One short link joins a hi-hat's footboard to its pull rod. Datum: the pin at the footboard's toe, pedal at rest.

1. The second pin, in the rod's bracket, lies 35.7 mm higher and 21.2 mm further forward. Both pins are 5 mm, parallel and fixed in their own parts, so the link must turn on them.
2. Each pin crosses a slot 14 mm wide.
3. The footboard's slot ends 8 mm behind the toe pin. The rod's end stands 6.5 mm above the bracket pin.
4. The link turns 39 degrees against the footboard on every stroke.
5. A hard stamp pulls it with 270 N. It is never pushed.
6. Pivots are greased at assembly. Indoor use, 10,000 a year.

The pins are 41.5 mm apart, the root of 35.7² + 21.2². A single strip of mild steel with an eye curled at each end spans them. It comes complete from a progressive die and is chromed.

The strip is 13 mm wide, which leaves 0.5 mm on each side in the slots and long bearings on the pins. The eyes are 5.3 mm inside, for a greased running fit.

A curled eye pulls off-centre. With 2.5 mm strip, the pin's axis lies 3.9 mm from the strip's middle. That gives 270 x 3.9 / 13.5 = 78 MPa in bending and 8 MPa in tension, well under the yield of 235. No weld is needed to close the eyes.

Each eye wraps 290 degrees. The gap left between the curl's end and the strip is 0.9 mm, too narrow for the pin to escape. Outside, the eye's radius is 5.15 mm, so it clears both the rod's end and the slot.

The part in CadQuery (millimetres):

```python
"""Pull link, laid flat along x: origin on the toe pin, bracket pin at x = LINK_LEN, both pins along z."""

from math import cos, radians, sin
import cadquery as cq

LINK_LEN, LINK_W, LINK_T, EYE_D, EYE_WRAP = 41.5, 13, 2.5, 5.3, 290


def polar(length, angle, x=0):
    return (x + length * cos(radians(angle)), length * sin(radians(angle)))


inner = EYE_D / 2
outer = inner + LINK_T

result = (
    cq.Workplane("XY")
    .moveTo(*polar(outer, -90 - EYE_WRAP))
    .threePointArc(polar(outer, -90 - EYE_WRAP / 2), (0, -outer))
    .lineTo(LINK_LEN, -outer)
    .threePointArc(
        polar(outer, -90 + EYE_WRAP / 2, LINK_LEN),
        polar(outer, -90 + EYE_WRAP, LINK_LEN),
    )
    .lineTo(*polar(inner, -90 + EYE_WRAP, LINK_LEN))
    .threePointArc(polar(inner, -90 + EYE_WRAP / 2, LINK_LEN), (LINK_LEN, -inner))
    .lineTo(0, -inner)
    .threePointArc(polar(inner, -90 - EYE_WRAP / 2), polar(inner, -90 - EYE_WRAP))
    .close()
    .extrude(LINK_W / 2, both=True)
)
```
